A navigation lidar looks out level from the top of a driverless truck. Its base plate stands on four of these parts above a fixed shelf.

- The distance from the shelf's top to the plate's underside is 57.1 mm, and must be the same at all four places.
- The shelf is 8 mm thick with M5 threads. The plate is 4.8 mm thick with 5.5 mm holes in line above them.
- Plate, lidar and guard weigh about 3 kg together, and shake as the truck crosses floor joints.
- Screws are put in from above.
- 2400 a year, used indoors.

Equal length is the whole task, since any difference tilts the lidar's view. A turned tube gives two square faces at a set distance. One long M5 screw runs from the plate through the post into the shelf, so the post needs no thread of its own and is only squeezed.

I part it from 9.5 mm bar of free-cutting steel, drill it 5.5 mm and face it to 57.1 mm. At its chamfered ends π/4 x (8.5² - 5.5²) = 33 mm² remain. A screw tightened to 5 kN presses them with about 150 MPa, within what this steel bears. That clamping holds far more than the 3 kg above it can shake loose.

Both ends have a 0.5 mm chamfer round the outside. The bore's edges are drawn sharp, so I deburr them lightly after facing, and no burr lifts the faces. The post is blackened, as a thick coat would upset the length.

The part in build123d (millimetres):

```python
"""Level post."""

import math
from build123d import *

T8 = 7.94
CLEAR = {3: 3.4, 4: 4.5, 5: 5.5, 6: 6.6, 8: 9, 10: 11, 12: 13.5}  # clearance holes of metric screws
HEAD_SHELF_Z = 1793
LIDAR_Z = 1858
CAGE_ROD_D = 9.525


def outline(corners):
    """A face from corners (u, v), or (u, v, radius) where a corner is rounded."""
    points = [Vector(*c[:2]) for c in corners]
    if sum(a.X * b.Y - b.X * a.Y for a, b in zip(points, points[1:] + points[:1])) < 0:
        corners, points = corners[::-1], points[::-1]
    arcs = []
    for k, here in enumerate(points):
        radius = corners[k][2] if len(corners[k]) > 2 else 0
        back, on = (points[k - 1] - here).normalized(), (points[(k + 1) % len(points)] - here).normalized()
        half = math.radians(back.get_angle(on)) / 2
        leg = radius / math.tan(half)
        arcs.append((here + back * leg, here + (back + on).normalized() * (radius / math.sin(half) - radius), here + on * leg) if radius else (here,))
    edges = []
    for arc, following in zip(arcs, arcs[1:] + arcs[:1]):
        if len(arc) == 3:
            edges.append(Edge.make_three_point_arc(*arc))
        if (following[0] - arc[-1]).length > 1e-6:
            edges.append(Edge.make_line(arc[-1], following[0]))
    return Face(Wire(edges))


def spin(profile, plane=Plane.XY, mode=Mode.ADD):
    """Revolves a profile (radius, height) about the plane's normal."""
    revolve(plane.location * (Plane.XZ * outline(profile)), Axis(plane.origin, plane.z_dir), mode=mode)


def ring(bore, outside, start, end, lead=0):
    """The profile of a plain ring or disc, with its outer edges chamfered."""
    rim = [(outside / 2 - lead, start), (outside / 2, start + lead), (outside / 2, end - lead), (outside / 2 - lead, end)] if lead else [(outside / 2, start), (outside / 2, end)]
    return [(bore / 2, start), *rim, (bore / 2, end)]


LEVEL_LENGTH = LIDAR_Z - HEAD_SHELF_Z - T8
LEVEL_POST = ring(CLEAR[5], CAGE_ROD_D, 0, LEVEL_LENGTH, 0.5)
profile = LEVEL_POST

with BuildPart() as piece:
    spin(profile)

result = piece.part
```
